Between a centrifuge's motor and its soft mounts sits a carrier that also sheds spilt liquid; heights here count from the well's floor and radii from the shaft. The motor (27.7 mm can, 78 g) hangs with its face 15.4 mm up, located by a 10 mm boss and held by two M2.5 screws at ±8 mm, under a turning rubber umbrella that drips at 13 to 14 mm radius, 19 mm up. Three rubber mounts at 25 mm radius, with 6.1 mm end holes, are to be clamped between faces 9.7 mm below and 7.7 mm above the floor. Drips must land outside a dam 4 mm high that ends at 33.8 mm radius, without touching it while the drive sways 1.3 mm, and spinning tubes pass above a 45° line that meets the floor at 50 mm radius. Stall torque is 0.03 N m, imbalance 3 N; 10,000 a year.

A cone does both jobs: it sheds liquid and is stiff at a 2 mm wall. I mould it in flame-retardant ABS, since it surrounds the motor, and all its features lie along one pull.

The rim has a radius of 37.5 mm and ends 2.5 mm above the floor. Drips fall well outside the dam, and the inner wall at 35.5 mm leaves 1.7 mm beside it, more than the sway.

The motor's seat is a 2 mm web in a recess, with a 10.1 mm hole for the boss and two of 2.8 mm for the screws. A rim round the recess, 12.3 mm in outer radius, stands inside the umbrella's drip edge, so drips land on the cone's outside.

Three posts run down through the mounts. Each is 6.2 mm at its foot, which the 6.1 mm holes grip, and steps to an 8 mm shoulder that stands on the mount. A long pilot takes a tapping screw and washer from below.

CAD program (FreeCAD, mm):

```python
"""Motor cone. Z points up, and the well's floor lies at Z = 50."""

import math
import FreeCAD as App
import Part
from FreeCAD import Vector

WALL = 2
FLOOR_Z = 50
PILOT_D = 2.3
CONE_R, CONE_Z, CONE_TOP_R, CONE_TOP_Z = 37.5, 52.5, 21.7, 68  # the rubber umbrella forms the last 3 mm of its top
RECESS_R, RIM_T, RIM_Z, MOTOR_Z = 11, 1.1, 69.4, 65.4
MOTOR_BOSS_D = 10
MOTOR_SCREW_X = 8
MOUNT_R, MOUNT_Z, POST_D, SHOULDER_D, SQUEEZE = 25, FLOOR_Z - WALL / 2, 6.2, 8, 0.3
GROMMET_H = 18
MOUNTS = [(MOUNT_R * math.cos(math.radians(a)), MOUNT_R * math.sin(math.radians(a))) for a in (0, 120, 240)]
POST_Z, SHOULDER_Z = MOUNT_Z - GROMMET_H / 2 + SQUEEZE, MOUNT_Z + GROMMET_H / 2 - SQUEEZE


def pilot(d, depth, base):
    """A drafted hole for a thread-forming screw."""
    return Part.makeCone(d / 2 + depth / 200, d / 2 - depth / 200, depth, base)


def revolve(edges):
    """The solid that a closed profile in the XZ plane sweeps round the Z axis."""
    return Part.Face(Part.Wire(edges)).revolve(Vector(0, 0, 0), Vector(0, 0, 1), 360)


def polygon(*points):
    """The edges of a closed polygon, from its (x, z) points."""
    corners = [Vector(x, 0, z) for x, z in points]
    return Part.makePolygon(corners + corners[:1]).Edges


def round_corner(before, corner, after, r):
    """The start, middle and end of the arc that rounds a corner."""
    u, v = (before - corner).normalize(), (after - corner).normalize()
    half = u.getAngle(v) / 2
    reach = r / math.tan(half)
    middle = corner + (u + v).normalize() * (r / math.sin(half) - r)
    return corner + u * reach, middle, corner + v * reach


def cone_form(inset):
    """The motor cone as a solid; with an inset, the room inside it."""
    seat, top, knee = MOTOR_Z + WALL - inset, CONE_TOP_Z - inset, CONE_Z + 3 - 0.4 * inset
    p = [Vector(x, 0, z) for x, z in (
        (0, CONE_Z), (CONE_R - inset, CONE_Z), (CONE_R - inset - 0.06, knee), (CONE_TOP_R - 0.4 * inset, top),
        (RECESS_R + inset + 0.1, top + 0.5), (RECESS_R + inset, seat), (0, seat))]
    lower = round_corner(p[1], p[2], p[3], 3 - inset)
    upper = round_corner(p[2], p[3], p[4], 3 - inset)
    edges = Part.makePolygon([upper[2], p[4], p[5], p[6], p[0], p[1], lower[0]]).Edges
    edges += [Part.Arc(*lower).toShape(),
              Part.LineSegment(lower[2], upper[0]).toShape(),
              Part.Arc(*upper).toShape()]
    return revolve(edges)


# the posts pass through the rubber mounts, and their shoulders stand on them; the envelope ends them within the cone's wall
envelope = revolve(polygon((0, 0), (CONE_R - 1, 0), (CONE_R - 1, CONE_Z + 2.5),
                           (CONE_TOP_R - 0.4, CONE_TOP_Z - 1), (0, CONE_TOP_Z - 1)))
posts = []
for x, y in MOUNTS:
    post, shoulder = [
        Part.makeCone(d / 2, d / 2 + (CONE_TOP_Z - z) * math.tan(math.radians(0.55)), CONE_TOP_Z - z, Vector(x, y, z))
        for z, d in ((POST_Z, POST_D), (SHOULDER_Z, SHOULDER_D))]
    posts.append(post.fuse(shoulder).removeSplitter().common(envelope))

cone = cone_form(0).cut(cone_form(WALL))
# a rim round the motor's seat, under the umbrella
rim = revolve(polygon((RECESS_R + 0.2, CONE_TOP_Z), (RECESS_R + RIM_T + 0.2, CONE_TOP_Z),
                      (RECESS_R + RIM_T + 0.15, RIM_Z), (RECESS_R + 0.25, RIM_Z)))
cone = cone.multiFuse(posts + [rim]).removeSplitter()

holes = [pilot(PILOT_D, SHOULDER_Z + 4 - POST_Z, Vector(x, y, POST_Z)) for x, y in MOUNTS]
holes.append(Part.makeCylinder(MOTOR_BOSS_D / 2 + 0.05, WALL, Vector(0, 0, MOTOR_Z)))
for y in (-MOTOR_SCREW_X, MOTOR_SCREW_X):
    holes.append(Part.makeCylinder(1.4, WALL, Vector(0, y, MOTOR_Z)))

result = cone.cut(holes).removeSplitter()
Part.show(result)
```
